Left finger of a hand that holds an asparagus spear and cuts it in one stroke.

- Datum: the plane where the shut jaws meet (x 0), the jaw's root (y 0, tip forward), mid-height (z 0).
- Soft pad: 30 × 36 × 16, middle at y 20; shut, its face is at x -0.2.
- Steel lever on top: 4 thick, underside z 19.75, from behind the root to y 14, there between x -16.5 and -23.5. Screws at (-16, -10) and (-20, 10).
- Steel link below, top face z -20, behind the root only. Screws at (-14.5, -10) and (-19.5, -3.5).
- Blade: 30 long, 0.6 thick, screws at (-20, 14) and (-20, 26). The other jaw's blade fills z -22.6 to -22 and must pass above it with 1 mm between.
- All screws are 2.9 tapping screws.
- Loads: 30 N grip, 48 N cutting.
- Light and washable. 40 a year.

Pad pocket, blade seat and two screw faces at different heights make this a hard piece to fold or mill, and 40 a year pay for no mould. Printed in PA12 it is light, tough enough for tapping screws, and needs no assembly.

- The body is 14 thick, 46 long and 44 high. A tang runs 14 back between lever and link, so the jaw is held above and below and can't tip when the blade bites.
- The lever's tongue lies in a recess in the top. The screws have 0.1 of play in the lever's 3.1 holes and take the side load first; the recess's wall, 0.2 from the tongue, backs them up if they give.
- A pocket 6.2 deep seats the pad at x -16.2 and holds its rear, top and bottom edges. The wall behind it is 7.8, enough for screws at x -20.
- A pad of 1.6 under the body lowers the blade seat to z -23.6. That leaves 1 mm below the other blade.
- Screw holes are 2.3, so the threads form in solid nylon.
- A window, 8 × 34, goes through near the tip. It runs 4 in behind the pad and leaves only 1.3 of the pocket's front wall at each corner, so the pad must be glued in.

CAD program (build123d, mm):

```python
"""Left jaw."""

from build123d import *

PLAY = 0.5  # between the hand's servo and its frame, and again between frame and link
small_d = 34
sheet_t = 2
lever_t = 4
jaw_tang = 14
tongue_x = 16.5
tongue_l = 14
thrust_washer, end_play = (6.1, 10, 0.5), 0.25  # the lever has this play on each side, for the scatter of raw plate
frame_out = small_d / 2 + sheet_t
frame_low = frame_out + PLAY
lever_z, link_z = frame_out + thrust_washer[2] + end_play, -frame_low - PLAY
jaw_l = 46
jaw_h = 44
jaw_in = 10
jaw_out = 24
jaw_window = 35
lever_screws, link_screws = [(16, -10), (20, 10)], [(14.5, -10), (19.5, -3.5)]
grip_pad_l = 30
grip_pad_h = 36
grip_pad_sink = 6.2
grip_pad_at = 20
blade_t = 0.6
blade_l = 30
blade_gap = 1
blade_screws = [(20, 14), (20, 26)]
Z = Vector(0, 0, 1)
UP = (Align.CENTER, Align.CENTER, Align.MIN)
CUT = Mode.SUBTRACT


def at_z(z):
    return Plane.XY.offset(z)


def facing(point, z, x=None):
    return Plane(origin=point, z_dir=z, x_dir=x).location


class Outline(BaseSketchObject):
    """A polygon; a third number rounds that corner."""

    def __init__(self, *corners, mode=Mode.ADD):
        face = Face(Wire.make_polygon([c[:2] for c in corners]))
        for u, v, r in (c for c in corners if len(c) > 2):
            face = face.fillet_2d(r, [face.vertices().sort_by_distance((u, v, 0))[0]])
        super().__init__(face, mode=mode)


def panel(u0, u1, v0, v1, r=0, mode=Mode.ADD):
    Outline(*[(u, v, r) if r else (u, v) for u, v in ((u0, v0), (u1, v0), (u1, v1), (u0, v1))], mode=mode)


def drill(d, depth, mouths, way):
    """Holes from each mouth, along way."""
    with Locations(*[facing(m, way) for m in mouths]):
        Cylinder(d / 2, depth, align=UP, mode=CUT)


def level(spots, z):
    return [(x, y, z) for x, y in spots]


blade_seat = {1: -jaw_h / 2, -1: -jaw_h / 2 - blade_t - blade_gap}
side = -1

with BuildPart() as jaw:
    with BuildSketch():
        Outline((jaw_in, 0), (jaw_out, 0, 2), (jaw_out, jaw_l, 5), (jaw_in + 4, jaw_l, 2), (jaw_in, jaw_l - 4))
    extrude(amount=jaw_h / 2, both=True)
    with BuildSketch(at_z(link_z)):
        panel(jaw_in, jaw_out - 1, -jaw_tang, 0)
    extrude(amount=lever_z - link_z)
    with BuildSketch(at_z(lever_z)):
        panel(tongue_x - 0.2, jaw_out, 0, tongue_l + 0.5)
    extrude(amount=lever_t, mode=CUT)
    if side < 0:
        with BuildSketch(at_z(-jaw_h / 2)):
            panel(jaw_in, jaw_out, grip_pad_at - blade_l / 2, grip_pad_at + blade_l / 2, 1)
        extrude(amount=-blade_t - blade_gap)
    with Locations((jaw_in, grip_pad_at, 0)):
        Box(2 * grip_pad_sink, grip_pad_l + 0.6, grip_pad_h + 0.6, mode=CUT)
    with Locations((jaw_out, jaw_window, 0)):
        Box(2 * jaw_out, 8, grip_pad_h - 2, mode=CUT)
    drill(2.3, 11, level(lever_screws, lever_z), -Z)
    drill(2.3, 9, level(link_screws, link_z) + level(blade_screws, blade_seat[side]), Z)
    if side < 0:
        mirror(about=Plane.YZ, mode=Mode.REPLACE)

result = jaw.part
```
